- Under the lid of a lifting column, one of these at the front and one, turned round, at the rear holds the sheet covers to the lid.
- Datum: middle of the lid's outer edge, at its underside.
- Lid: 162 mm wide, 8 thick, with countersunk M5 holes 41 mm either side and 32.5 mm in.
- Cover on the outer face: M5 screws 53 mm either side, 7.5 mm down.
- Cover on the right-hand end, seen from outside: one M5 screw, 20 mm in and 7.5 mm down.
- Free room: 46.5 mm inward and 16 mm down; guide parts lie beyond.
- Someone may push a knee against the cover, 200 N.
- 80 a year.

Five M5 screws meet here from three directions, so I want a solid bar with threads in it rather than a bent strip with nuts. It is milled from 6061, 162 x 45 x 15 mm, and anodised.

The 15 mm height puts the cover screws in the middle of the edge, with 5 mm of metal above and below each thread. It also gives the lid's M5 x 20 screws 12 mm of thread under the 8 mm lid. The face and end holes are threaded 11 mm deep and drilled to 13.4 mm. They stop well short of the lid screws at 32.5 mm and of each other.

At 45 mm the bar leaves 1.5 mm to the parts behind it. Only one end is drilled: the same piece, turned round, serves the opposite side. The outer corners have a 3 mm radius. A 200 N push presses the sheet against the bar and goes on to the lid through the two M5 lid screws. That is about 100 N each, which is small for them.

The model, in CadQuery:

```python
"""Cover bar. The origin is the middle of its outer edge at the bar's underside, 15 mm below the lid's; z points up to the lid."""

import cadquery as cq


def pair(x, y):
    return [(-x, y), (x, y)]


PITCH = {2.5: 0.45, 3: 0.5, 4: 0.7, 5: 0.8, 6: 1, 8: 1.25, 10: 1.5, 12: 1.75, 16: 2}
TAP_DRILL = {2.5: 2.05, 3: 2.5, 4: 3.3, 5: 4.2, 6: 5, 8: 6.8, 10: 8.5, 12: 10.2, 16: 14}
SHEET = 1.5
COVER_W = 165
CORE_W = COVER_W - 2 * SHEET
BAR_W, BAR_T = 45, 15
BAR_TOP_SCREWS, BAR_FACE_X, BAR_END_Y = pair(41, 32.5), 53, 20

TOP = cq.Workplane("XY", origin=(0, 0, BAR_T))
FRONT = cq.Workplane("XZ")
RIGHT = cq.Workplane("YZ", origin=(CORE_W / 2, 0, 0))


def tap(body, m, depth, face, points):
    """Blind tapped holes, drilled three pitches deeper."""
    return (
        body.copyWorkplane(face)
        .pushPoints(points)
        .cboreHole(TAP_DRILL[m], m, depth, depth + 3 * PITCH[m])
    )


bar = (
    cq.Workplane("XY")
    .center(0, BAR_W / 2)
    .rect(CORE_W, BAR_W)
    .extrude(BAR_T)
    .edges("|Z")
    .fillet(3)
)
bar = bar.copyWorkplane(TOP).pushPoints(BAR_TOP_SCREWS).hole(5)
bar = tap(bar, 5, 11, FRONT, pair(BAR_FACE_X, BAR_T / 2))
bar = tap(bar, 5, 11, RIGHT, [(BAR_END_Y, BAR_T / 2)])

result = bar
```
